- One of two rails on which a 36 kg spraying drone stands. Datum: middle of the rail.
- Two leg fittings hold it at 66 mm either side of the datum. Each has a bore for 20 mm tube, 36 mm long, and an M3 cross bolt through its middle, 20° from level.
- A rubber foot pushes over each end and takes the ground load about 32 mm in from that end.
- The rails lie 534 mm apart. The drone should be as steady fore and aft as it is sideways.
- Worst load: 178 N upward at each foot.
- Room: 620 mm long. Mud, crop chemicals and hosing.
- 4,000 a year.

A straight tube does this job, sawn to length and drilled twice, with no tooling. At 554 mm it reaches 277 mm fore and aft, close to the 267 mm that the rails stand out sideways.

The foot load acts about 245 mm from the middle, so the moment at the fitting is 178 N x 0.179 m = 32 N m. Tube of 20 x 2 mm has a section modulus of 464 mm³, which gives 69 MPa against a yield of about 275 for 6061-T6. The two 3.4 mm cross holes, 66 mm either side of the middle, run 20° from level, so they sit near the neutral axis for this bending.

Anodising protects the tube from chemicals and mud.

The part in CadQuery (millimetres):

```python
"""Skid, along Y about its middle. Drawn with the cross holes along X; on the drone it is turned about Y, so that they run 20 degrees from level."""

import cadquery as cq

SKID_L = 554
SKID_WALL = 2
LEG_D = 20
LEG_Y = 66
HOLE_D = 3.4


def make_skid():
    tube = (
        cq.Workplane("XZ")
        .workplane(offset=-SKID_L / 2)
        .circle(LEG_D / 2)
        .circle(LEG_D / 2 - SKID_WALL)
        .extrude(SKID_L)
    )
    holes = (
        cq.Workplane("YZ")
        .pushPoints([(-LEG_Y, 0), (LEG_Y, 0)])
        .circle(HOLE_D / 2)
        .extrude(LEG_D / 2 + 1, both=True)
    )
    return tube.cut(holes)


result = make_skid()
```
